This is the first link of a robot's middle finger. Measure from its knuckle axis. There it turns from −10 to 95° on a 4 mm pin in two flanged bearings (10 mm outside, 3 wide), round a knuckle 10.6 mm wide. The knuckle's back stop is level with the axis, 5.5 to 7.1 mm behind it.

The next joint is parallel, 41 mm on, and turns from 0 to 105°. Its 3 mm pin sits tight in your link. Seen from the palm side, fingertip up, the next link leaves a slot from 1.7 mm left of the middle to 3.5 mm right of it, then a 9.8 mm round recess out to 4.9 mm. Its bearings are 10 mm apart. Its stop is a tooth that must land level with the axis at 0°, 4.6 to 6.9 mm behind it, and from 1.7 mm left of the middle to 0.9 mm right.

Four 1 mm cords end in your link on a 3 mm steel pin, 16 mm long; two pull at a time, with 150 N each, and both on the same side of the middle when the finger is driven sideways. Two thinner cords pass through. All six come over rollers on the knuckle axis, at a radius of 4.8 mm: the thick ones 2.2 mm to each side of the middle, the thin ones in the middle. The thin ones go out 3.05 mm left of the middle, at a radius of 6.1 mm round the second axis. Two more start here, at a radius of 3.5 mm round the second axis. 50 a year.

Cord ways cross inside this link, and a mould would need cores for them, so at 50 a year I sinter it in PA12 and ream the bearing seats and pin holes.

The lower end is a fork with 11.2 mm between its bearings, 0.3 mm clear of the knuckle on each side. Its opening is cut so that the back edge meets the knuckle's stop at −10°.

The upper end is a tongue 4.3 mm thick, set off-centre to suit the slot. A hub on one side, and a grooved drum for the two starting cords on the other, lengthen the pin's hole to 9.4 mm.

Between them a chamber, 11 mm wide and 18 mm long, opens to the palm side, so the cords can be tied by hand. Bosses inside it carry the tie pin. On its shorter side they give a seat of 2.7 mm. This bears most when the finger is driven sideways and both pulling cords are tied on that side, 2.2 and 3.3 mm from the middle. The middles of the pin's two seats are 12.3 mm apart, so the shorter one takes 150 × (8.85 + 9.95) / 12.3 = 229 N, which is 229 / (3 × 2.7) = 28 MPa. Without the bosses it would be 1.5 mm, 222 N and 49 MPa, about the whole strength of sintered PA12.

CAD program (FreeCAD, mm):

```python
"""Long proximal link."""

import math
import FreeCAD as App
import Part
from FreeCAD import Vector


class Bearing:
    def __init__(self, bore, d, w, flange, lip):
        self.bore, self.d, self.w, self.flange, self.lip = bore, d, w, flange, lip


class Hinge:
    def __init__(self, radius, width, bearing, sink):  # sink: how deep its caps lie in the link
        self.radius, self.width, self.bearing, self.sink = radius, width, bearing, sink


F683 = Bearing(3, 7, 3, 8.1, 0.8)
MF104 = Bearing(4, 10, 3, 11.2, 0.6)
MCP = Hinge(7.5, 19, MF104, 1.2)
PIP = Hinge(7, 17.8, F683, 1.2)
PRESS = 0.05
REAM_STOCK = 0.02  # nylon seats are drawn with only this much for the tool; the build files leave a quarter of a millimetre a side
REAMER_LEAD, DRILL_POINT = 0.5, 0.3  # a blind hole is drilled so much deeper than it is reamed; the point's length in diameters
BEARING_PROUD = 0.3  # the flange stands proud and centres the cap
GAP, LEAD_IN = 0.3, 0.3  # running gap between sintered pieces; chamfer at the mouths of seats
SIDE_GAP, DRUM_RIM, DRUM_GROOVE = 0.2, 0.8, 1.1  # a rim stands between each cord groove and the running gap beside a tongue
LINK_TONGUE, HUB_PLAY = (-1.5, 2.8), 0.5  # the faces of the tongue in a middle link's fork, counted toward +X in this link; its hubs' play in the bearing seats
LANE = -LINK_TONGUE[0] + SIDE_GAP + DRUM_RIM + DRUM_GROOVE / 2  # the grooves of a middle link
COUPLING_LANE, COUPLING_RIM = LINK_TONGUE[1] + DRUM_GROOVE / 2, 4.6  # the groove of a tongue's own drum, and the radius of its rim
WINDOW = 5.6
CLEVIS_GAP = 3.4
ROLLER_RIM = 0.4
TOOTH = 0.9
TOOTH_H = 2.4
PALM_FACE = -4.3
BACK_R = 3.3
CROWN = 1.1
CHAMBER = 5.5
CHAMBER_BACK = 5.6
CHAMBER_END = 11.5
WHITE = 0.7
CORD_WAY = 3.6
ROLLER_DRUM_R, JOINT_DRUM_R = 4.8, 6.1
DIP_DRUM_R, COUPLING = 5.25, 2 / 3  # DIP turns two thirds as far as PIP
COUPLING_DRUM_R = COUPLING * DIP_DRUM_R
GUIDE_D = 3
GLUE_PLAY = 0.05
LONG_FLOOR = 7
PIN_LEAD = 0.2
LINK_GUIDE = (1.3, 9.4)
TIE_PIN = (2.8, 14)
TIE_BOSS, TIE_BOSS_R = 4.3, 2.6  # the bosses that carry its ends
LONG = (41, 32)
MCP_RANGE = (-10, 95)
PIP_RANGE = (0, 105)


def sin(degrees):
    return math.sin(math.radians(degrees))


def cos(degrees):
    return math.cos(math.radians(degrees))


def block(x, y, z):
    return Part.makeBox(abs(x[1] - x[0]), abs(y[1] - y[0]), abs(z[1] - z[0]), Vector(min(x), min(y), min(z)))


def rod(start, end, d):
    way = Vector(*end) - Vector(*start)
    return Part.makeCylinder(d / 2, way.Length, Vector(*start), way)


def barrel(x0, x1, r, z=0):
    return rod((x0, 0, z), (x1, 0, z), 2 * r)


def turned(profile, start=(0, 0, 0), way=1):
    """Revolves (radius, height) points about a line along X; way is the sense in which heights count."""
    base = Vector(*start)
    points = [base + Vector(way * h, 0, way * r) for r, h in profile]
    face = Part.Face(Part.makePolygon(points + points[:1]))
    return face.revolve(base, Vector(1, 0, 0), 360)


def prism(outline, start, end):
    """Extrudes a polygon of (y, z) points between two places along X."""
    points = [Vector(start, y, z) for y, z in outline]
    return Part.Face(Part.makePolygon(points + points[:1])).extrude(Vector(end - start, 0, 0))


def pin_hole(bearing, ends, z=0):
    """A hinge pin's seat between two faces along X, with a lead-in at both."""
    r, (x0, x1) = (bearing.bore - PRESS - REAM_STOCK) / 2, sorted(ends)
    return turned([(0, x0 - 1), (r + LEAD_IN, x0 - 1), (r + LEAD_IN, x0), (r, x0 + LEAD_IN), (r, x1 - LEAD_IN), (r + LEAD_IN, x1), (r + LEAD_IN, x1 + 1), (0, x1 + 1)],
                  (0, 0, z))


def blind_hole(d, y, z, mouth, end):
    """The reamed hole, along X, of a pin that reaches from the face at mouth to x = end."""
    r, depth = (d - REAM_STOCK) / 2, abs(end - mouth) + REAMER_LEAD
    return turned([(0, -0.1), (r + PIN_LEAD + 0.1, -0.1), (r, PIN_LEAD), (r, depth), (0, depth + DRILL_POINT * d)], (mouth, y, z), 1 if end > mouth else -1)


def bearing_seat(bearing, face, way, reach, through):
    """Seat of a flanged bearing whose outer face lies at x = face; way points out of the seat."""
    r, flange, lip = (bearing.d - PRESS - REAM_STOCK) / 2, bearing.flange / 2 + 0.1, bearing.lip
    return turned([(0, reach), (flange, reach), (flange, -lip), (r + 0.2, -lip), (r, -lip - 0.2), (r, -through), (0, -through)], (face, 0, 0), way)


def guide_slit(x):
    """Opens a flexor guide's hole toward the large hinge, where only a skin would stand between them."""
    slit = block(x, (-1, 1), (MCP.radius, LINK_GUIDE[1]))
    return slit.rotated(Vector(0, 0, 0), Vector(1, 0, 0), math.degrees(math.atan2(*LINK_GUIDE)))


def bearing_face(hinge):
    return hinge.width / 2 - hinge.sink + BEARING_PROUD


def back(hinge):
    return min(hinge.radius, MCP.radius) - 0.15


def crest(lower, upper):
    return (back(lower) + back(upper)) / 2 + CROWN


def pad_edge(hinge):
    """Where a link's palm face comes clear of the hinge's barrel."""
    return math.sqrt((hinge.radius + GAP) ** 2 - PALM_FACE ** 2)


def groove_sides(lane):
    return lane - DRUM_GROOVE / 2, lane + DRUM_GROOVE / 2


def flexor_way(x, end, z=0, way=1, mouth=((-4, 5), (1.6, 6.2)), guide=LINK_GUIDE):
    """The slot in which flexors run from a hinge's palm side round the back of a guide pin."""
    y, far = -guide[0], guide[1]
    return prism([(u, z + way * v) for u, v in (mouth[0], (y, far), (y + 0.6, end), (1.6, end), mouth[1])], *sorted(x))


def trunk_section(z, width, top):
    """A rectangle with its two back corners rounded."""
    half, low, r = width / 2, PALM_FACE - 1, BACK_R
    k = r * (1 - cos(45))
    a, b = Vector(half, low, z), Vector(-half, low, z)
    c, d = Vector(-half, top - r, z), Vector(-half + r, top, z)
    e, f = Vector(half - r, top, z), Vector(half, top - r, z)
    return Part.Wire([
        Part.LineSegment(a, b).toShape(),
        Part.LineSegment(b, c).toShape(),
        Part.Arc(c, Vector(-half + k, top - k, z), d).toShape(),
        Part.LineSegment(d, e).toShape(),
        Part.Arc(e, Vector(half - k, top - k, z), f).toShape(),
        Part.LineSegment(f, a).toShape(),
    ])


def trunk(length, lower, upper):
    """A link's tapering body: flat on the palm side, with an arched back and rounded shoulders."""
    rows = [(0, lower.width, back(lower)), (length / 2, (lower.width + upper.width) / 2, crest(lower, upper)), (length, upper.width, back(upper))]
    body = Part.makeLoft([trunk_section(*row) for row in rows], True, False, False, 8)
    return body.cut(block((-15, 15), (PALM_FACE - 5, PALM_FACE), (-1, length + 1)))


def fork_barrel(link, hinge):
    half, r = hinge.width / 2 - hinge.sink, hinge.radius
    link = link.cut(barrel(half + 3, half, r + GAP))  # room for the caps
    link = link.cut(barrel(-half, -half - 3, r + GAP))
    drum = turned([(0, -half), (r - 0.4, -half), (r, -half + 0.4), (r, half - 0.4), (r - 0.4, half), (0, half)])
    return link.fuse(drum).removeSplitter()


def fork_seats(link, hinge):
    for s in (-1, 1):
        link = link.cut(bearing_seat(hinge.bearing, s * bearing_face(hinge), s, 2, bearing_face(hinge) - 1))
    return link


def tongue(link, hinge, z, faces):
    """The upper end of a link: a tongue for the next link's fork."""
    x0, x1 = sorted(faces)
    for ends in ((-12, x0), (x1, 12)):
        link = link.cut(barrel(*ends, hinge.radius + GAP, z))
        link = link.cut(block(ends, (0, 10), (z - 3.2, z + 1)))
    return link.fuse(barrel(x1, x0, hinge.radius, z)).removeSplitter()


def hub_r(hinge):
    return hinge.bearing.d / 2 - HUB_PLAY


def hub_ends(hinge):
    """The hubs of a proximal link's tongue reach into the next link as far as its bearings, so that the pin has a long seat."""
    reach = bearing_face(hinge) - hinge.bearing.w - GAP
    return -reach, reach


def stop_rebate(hinge, z, flexion, side):
    """The rebate in a tongue for the next link's tooth, which meets its end when the joint is straight."""
    r, a = hinge.radius - TOOTH_H - GAP, flexion + 2
    x0, x1 = sorted((side * LINK_TONGUE[0], side * (TOOTH + GAP)))
    outline = [(0, 0), (10, 0), (10, 10), (-10, 10), (r * cos(a) - 7 * sin(a), r * sin(a) + 7 * cos(a)), (r * cos(a), r * sin(a))]
    return prism([(u, z + v) for u, v in outline], x0, x1).cut(barrel(x1, x0, r, z))


def tie_holes(link, z, places, end=-2):
    """Small holes in a link's palm side, beside a hinge."""
    for x in places:
        link = link.cut(rod((x, -9, z), (x, end, z), 1.3))
    return link


def link_side(length, lower, upper, z):
    """Half a link's width at that height."""
    return (lower.width + (upper.width - lower.width) * z / length) / 2


def link_guides(length):
    """(y, z) of the pins in a proximal link: flexor guides, and the tie pin."""
    y, z = LINK_GUIDE
    return [(-y, z), (-y, length - z), TIE_PIN]


def proximal_link(length, lower, upper, side):
    """side: the side from which its pins go in, and the lane of the coupling cords; the next link's drive cords take the other lane."""
    extension, flexion = MCP_RANGE[0], PIP_RANGE[1]
    link = fork_barrel(trunk(length, lower, upper), lower)
    link = link.cut(barrel(WINDOW, -WINDOW, ROLLER_DRUM_R + ROLLER_RIM + GAP))
    link = link.cut(prism([(0, 0), (-18 * sin(40), 18 * cos(40)), (-12, -12), (12, -12), (12 * cos(extension), -12 * sin(extension))], -WINDOW, WINDOW))
    for x0, x1 in ((-WINDOW, 0.5 - CLEVIS_GAP), (CLEVIS_GAP - 0.5, WINDOW)):  # for the clevis's cheeks in a fist
        top, bottom = Vector(x0, 0, 7), Vector(x0, 0, -7)
        relief = Part.Wire([Part.Arc(top, Vector(x0, -7, 0), bottom).toShape(), Part.LineSegment(bottom, top).toShape()])
        link = link.cut(Part.Face(relief).extrude(Vector(x1 - x0, 0, 0)))
    mouth = Part.Ellipse(Vector(3, -2, 4.1), Vector(0, -2, 4.1 + 1.2), Vector(0, -2, 4.1))
    link = link.cut(Part.Face(Part.Wire([mouth.toShape()])).extrude(Vector(0, -7, 0)))
    link = fork_seats(link, lower)
    link = tongue(link, upper, length, [side * x for x in LINK_TONGUE])
    link = link.cut(stop_rebate(upper, length, flexion, side))
    link = link.fuse(barrel(*hub_ends(upper), hub_r(upper), length)).removeSplitter()
    link = link.cut(block((-CHAMBER, CHAMBER), (-5, CHAMBER_BACK), (CHAMBER_END, length - CHAMBER_END)))
    for s in (-1, 1):
        boss = block((s * TIE_BOSS, s * CHAMBER), (TIE_PIN[0] - TIE_BOSS_R, CHAMBER_BACK), (CHAMBER_END, TIE_PIN[1] + TIE_BOSS_R))
        link = link.fuse(boss).removeSplitter()
    link = link.cut(block((-CORD_WAY, CORD_WAY), (ROLLER_DRUM_R - 1.2, ROLLER_DRUM_R + 0.7), (0, CHAMBER_END + 1)))  # the extensors run straight
    link = link.cut(flexor_way((-side * (LANE - 1.15), -side * (LANE + 0.55)), CHAMBER_END + 0.5, length, -1))
    link = link.cut(rod((0, ROLLER_DRUM_R, 0), (-side * LANE, JOINT_DRUM_R, length), WHITE + 0.7))
    for y, z in link_guides(length):
        link = link.cut(blind_hole(GUIDE_D + GLUE_PLAY, y, z, side * link_side(length, lower, upper, z), -side * LONG_FLOOR))
    link = link.cut(guide_slit((lower.width / 2 - lower.sink, 12)))
    link = link.cut(flexor_way((-3, 3), CHAMBER_END + 0.5, mouth=((-4, 3.5), (0, 0))))
    link = tie_holes(link, pad_edge(lower) - 0.4, (-5.1, 5.1), -3.5)
    inner, outer = groove_sides(COUPLING_LANE)
    link = link.fuse(barrel(inner, outer, COUPLING_DRUM_R - WHITE / 2, length)).removeSplitter()
    link = link.fuse(barrel(outer, outer + DRUM_RIM, COUPLING_RIM, length)).removeSplitter()
    corner = length - COUPLING_DRUM_R - 0.7  # the coupling cords go in across the tongue, and down to the tie pin
    link = link.cut(barrel(-0.6, outer, 0.85, corner))
    link = link.cut(rod((0.3, 2.8, length - CHAMBER_END - 1), (0.3, 0, corner), 1.6))
    link = tie_holes(link, length - pad_edge(upper) + 0.3, (0.1,), 0.5)  # a needle turns them round the corner through this
    link = tie_holes(link, length - pad_edge(upper) - 0.3, (5.3,))
    link = link.cut(pin_hole(upper.bearing, hub_ends(upper), length))
    return link.removeSplitter()


result = proximal_link(LONG[0], MCP, PIP, 1)
Part.show(result)
```
